Design the tray of a plug-in 750 W server power supply, 86 mm wide and 195 long (198 at most). Datum: left front bottom corner; x right, y back, z up.

- Lid, 0.8 thick: covers your left wall outside and the top, to z 38.5. Its screws enter you at y 69 and 183, z 11. Yours enter its right flange (outer face x 85) at y 80 and 183, z 31.5. Its roof has 18 mm slots at y 100 and 175, x 0 to 2.
- Its rear grille, y 194.2 to 195, has 5 mm feet at x 8 and 78.
- Board posts, 4.2 holes: (7.5, 38), (79, 48.5), (7.5, 189), (79, 189). M3 earth stud: (35.5, 22).
- Front frame: M3 screws from below at (12, 8) and (37, 8), pulled with 120 N.
- Lid and frame screws: all M3x3.5 with an undercut 90° countersunk head, 5 mm across.
- Keep clear: fan, x 42 to 82, y 2 to 30; latch at the left, z 7 to 29, to y 51.5; panel flange at the right, to y 14.

300,000 a year; no paint line.

The tray carries everything and is part of the earthed shell, so it has to conduct at its joints without paint. I take 1 mm galvanised steel, precoated, from a progressive die: a floor with two walls, inside radius 1 mm.

The left wall stands at x 0.8 to 1.8, inside the lid. Up to y 53 it is only 6.5 mm high, which clears the latch. Behind that it rises to 36.7, with two 10 mm tabs that enter the lid's roof slots. The right wall is the outside face and starts at y 14.2, behind the panel's flange.

The floor is cut away round the fan with 0.5 mm to spare. At the back, two slots of 5.8 x 1.2 take the grille's feet. They lie so near the edge that the floor grows a 2 mm ear behind each.

One millimetre holds too little M3 thread, so the left wall has extruded collars, 2.1 mm deep in all. Screws that enter from outside sit in countersinks, flush for the bay. The pull needn't split evenly between the two front screws, so either must bear the whole 120 N.

The part in CadQuery (millimetres):

```python
"""Base."""

import cadquery as cq

WIDTH, LENGTH, HEIGHT = 86, 195, 38.5
BASE_T, COVER_T = 1, 0.8  # each sheet's inside bend radius is its thickness
CEILING = HEIGHT - COVER_T
EDGE_R = 0.5
LOW_WALL, TALL_WALL_Y = 6.5, 53  # the base's left wall ducks under the latch
WALL_SLOTS = (100, 175)
WALL_TAB_L = 10
GRILLE_TABS, GRILLE_TAB_W, FLOOR_EAR = (8, 78), 5, 2  # the grille's feet stand in slots of the floor
PANEL_FLANGE = 14
THREAD, CSK_D, CSK_HOLE, CLINCH_HOLE = 3, 5, 3.9, 4.2
COLLAR_H = {COVER_T: 1, BASE_T: 1.1}
FLOOR_SCREWS = [(37, 8), (12, 8)]
LEFT_SCREWS, LEFT_SCREW_Z = (69, 183), 11
RIGHT_SCREWS, RIGHT_SCREW_Z = (8, 80, 183), 31.5
EARTH_STUD = (35.5, 22)
FAN = 40
FAN_DEPTH = 28
FAN_X = 62
FAN_GAP = 0.5
GROMMET_LIP = 1
FAN_Y = BASE_T + GROMMET_LIP
POSTS = [(7.5, 38), (79, 48.5), (7.5, 189), (79, 189)]


def span(plane, u0, u1, v0, v1, depth):
    """A block on a plane, between two pairs of coordinates."""
    return (
        cq.Workplane(plane)
        .center((u0 + u1) / 2, (v0 + v1) / 2)
        .rect(u1 - u0, v1 - v0)
        .extrude(depth)
    )


t, left = BASE_T, COVER_T
base = (
    cq.Workplane("XZ")
    .moveTo(left, HEIGHT)
    .lineTo(left, 2 * t)
    .tangentArcPoint((left + 2 * t, 0), relative=False)
    .lineTo(WIDTH - 2 * t, 0)
    .tangentArcPoint((WIDTH, 2 * t), relative=False)
    .lineTo(WIDTH, CEILING)
    .lineTo(WIDTH - t, CEILING)
    .lineTo(WIDTH - t, 2 * t)
    .tangentArcPoint((WIDTH - 2 * t, t), relative=False)
    .lineTo(left + 2 * t, t)
    .tangentArcPoint((left + t, 2 * t), relative=False)
    .lineTo(left + t, HEIGHT)
    .close()
    .extrude(-LENGTH)
)

# ears for the grille's slots
for x in GRILLE_TABS:
    ear = span("XY", x - GRILLE_TAB_W / 2 - FLOOR_EAR, x + GRILLE_TAB_W / 2 + FLOOR_EAR, LENGTH - FLOOR_EAR, LENGTH + FLOOR_EAR, t)
    base = base.union(ear.edges("|Z").fillet(1))

# left wall: low at the latch, with two tabs for the cover
latch = span("YZ", -1, TALL_WALL_Y, LOW_WALL, HEIGHT + 1, left + t).edges("|X").fillet(1 - EDGE_R)
wall_top = span("YZ", 0, LENGTH, CEILING - 1, HEIGHT, left + t)
for y in WALL_SLOTS:
    tab = span("YZ", y - WALL_TAB_L / 2, y + WALL_TAB_L / 2, 0, HEIGHT - 0.2, left + t)
    wall_top = wall_top.cut(tab.edges("|X").fillet(EDGE_R))
base = base.cut(latch).cut(wall_top)

# those slots, and room for the fan and the panel's flange
slots = (
    cq.Workplane("XY")
    .pushPoints([(x, LENGTH - COVER_T / 2) for x in GRILLE_TABS])
    .rect(GRILLE_TAB_W + 0.8, COVER_T + 0.4)
    .extrude(HEIGHT)
)
fan = span("XY", FAN_X - FAN / 2 - FAN_GAP, FAN_X + FAN / 2 + FAN_GAP, -1, FAN_Y + FAN_DEPTH + FAN_GAP, HEIGHT)
flange = span("XY", FAN_X, WIDTH, 0, PANEL_FLANGE + 0.2, HEIGHT)
base = base.cut(slots).cut(fan.edges("|Z").fillet(EDGE_R)).cut(flange)

base = base.cut(cq.Workplane("XY").pushPoints(POSTS).circle(CLINCH_HOLE / 2).extrude(t))
base = base.cut(cq.Workplane("XY").pushPoints([EARTH_STUD]).circle(THREAD / 2).extrude(t))

# countersinks, from under the floor and from outside the right wall
underside = cq.Workplane(cq.Plane(origin=(0, 0, 0), xDir=(1, 0, 0), normal=(0, 0, -1)))
base = (
    base.copyWorkplane(underside)
    .pushPoints([(x, -y) for x, y in FLOOR_SCREWS])
    .cskHole(CSK_HOLE, CSK_D, 90, depth=t)
)
base = (
    base.copyWorkplane(cq.Workplane("YZ", origin=(WIDTH, 0, 0)))
    .pushPoints([(y, RIGHT_SCREW_Z) for y in RIGHT_SCREWS[1:]])
    .cskHole(CSK_HOLE, CSK_D, 90, depth=t)
)

# extruded and tapped holes
collars = cq.Workplane("YZ", origin=(left, 0, 0)).pushPoints([(y, LEFT_SCREW_Z) for y in LEFT_SCREWS])
base = base.union(collars.circle((THREAD + t) / 2).extrude(t + COLLAR_H[t], combine=False))
base = base.cut(collars.circle(THREAD / 2).extrude(t + COLLAR_H[t], combine=False))

result = base
```
